Receives the plug of a stepper motor's four phase wires at the edge of a drive board.

- Datum: the row of four solder holes, 1 mm across at 2.5 mm pitch, and the board's face.
- The plug enters parallel to the board, its middle 3.4 mm above it. The mouth lies 9.2 mm from the solder row, so that a hand reaches it with the drive's cover off.
- Plug body: 10.7 mm wide, 4.1 mm high, enters 6.2 mm. Two ribs, 1 mm wide and 7.5 mm apart, stand 0.75 mm out of the side away from the board.
- It must not go in upside down, must stay in by itself and must come out by hand.
- 2.8 A a phase, in a warm, closed housing.
- 5,000 a year.

A swapped plug would drive the wrong phases, so the keying shapes this part. Two slots for the plug's ribs run along the side away from the board. Turned over, the ribs meet a solid floor.

The body is 12.4 mm wide and 6.1 mm high, which leaves 0.9 mm of wall at the sides and 0.7 mm over the plug. The ribs reach 6.2 mm above the board, so their slots are open at the top, and the body needn't grow to cover them.

The cavity is drawn 0.04 mm tighter than the plug, which only stands for its grip: mouldings vary by more than that. In the bought pair the contacts and a small detent hold the plug, and a hand can still pull it out. Behind the cavity the body is solid, and reaches 2.3 mm past the solder row. Four tails, 0.8 mm thick, go 2.8 mm down through the board. It is a bought moulding in PA6 with pins of tinned brass, which the program draws in one with it.

An empty cavity would carry none of the 2.8 A, so four pins stand in it, 2.5 mm apart and 3.4 mm above the board, each joined to its tail inside the body. They are 0.64 mm square, as in the side-entry XH socket to buy, and end 1.2 mm inside the mouth, where a knock doesn't bend them. They reach 5 mm into the plug, so its designer is asked for four chambers, open at its front and at least 5.5 mm deep, each wide enough for a crimp contact that grips the pin. The series is rated at 3 A, only 7 % over the 2.8 A, so check the maker's rating at the housing's heat before ordering.

CAD program (CadQuery, mm):

```python
"""Phase socket."""

import cadquery as cq

PIN_OUT = 2.8  # a connector's pins reach so far below its seat
PHASE_PITCH = 2.5
PHASE_SOCKET_L = 9.2
PHASE_WIRE_Z = 3.4
PHASE_PLUG_OUT = 1.5
PHASE_PIN_W, PHASE_PIN_SUNK = 0.64, 1.2  # square pins, which end so far inside the mouth
PLUG_GRIP = 0.04  # drawn interference, which stands for the plug's grip


def row(count, pitch):
    return [(k - (count - 1) / 2) * pitch for k in range(count)]


PHASE_PINS = [(0, v) for v in row(4, PHASE_PITCH)]


def block(size):
    return cq.Workplane("XY", origin=(size["front"], 0, 0)).box(
        size["back"] - size["front"], size["width"], size["height"], centered=(False, True, False)
    )


def make_phase_plug(play=0):
    """Keyed by two ribs; the origin is the middle of its socket's mouth, and it enters toward -x."""
    length = 6.2 + play
    plug = cq.Workplane("XY", origin=(-length, 0, 0)).box(
        length, 10.7 + play, 4.1 + play, centered=(False, True, True)
    )
    ribs = (
        cq.Workplane("XY", origin=(-length, 0, 2.3))
        .pushPoints([(0, v) for v in row(2, 3 * PHASE_PITCH)])
        .box(length, 1 + play, 1, centered=(False, True, True))
    )
    head = cq.Workplane("XY").box(PHASE_PLUG_OUT, 12.3, 5.4, centered=(False, True, True))
    return plug.union(ribs).union(head)


socket = block(dict(front=-2.3, back=PHASE_SOCKET_L, width=12.4, height=6.1))
socket = socket.cut(make_phase_plug(-PLUG_GRIP).translate((PHASE_SOCKET_L, 0, PHASE_WIRE_Z)))

# tails and pins are brass, drawn in one with the body
wires = cq.Workplane("XY", origin=(0, 0, PHASE_WIRE_Z)).pushPoints(PHASE_PINS)
tails = wires.circle(0.4).extrude(-(PHASE_WIRE_Z + PIN_OUT))
pins = (
    cq.Workplane("XY", origin=(0, 0, PHASE_WIRE_Z))
    .pushPoints(PHASE_PINS)
    .box(PHASE_SOCKET_L - PHASE_PIN_SUNK, PHASE_PIN_W, PHASE_PIN_W, centered=(False, True, True))
)

result = socket.union(tails).union(pins)
```
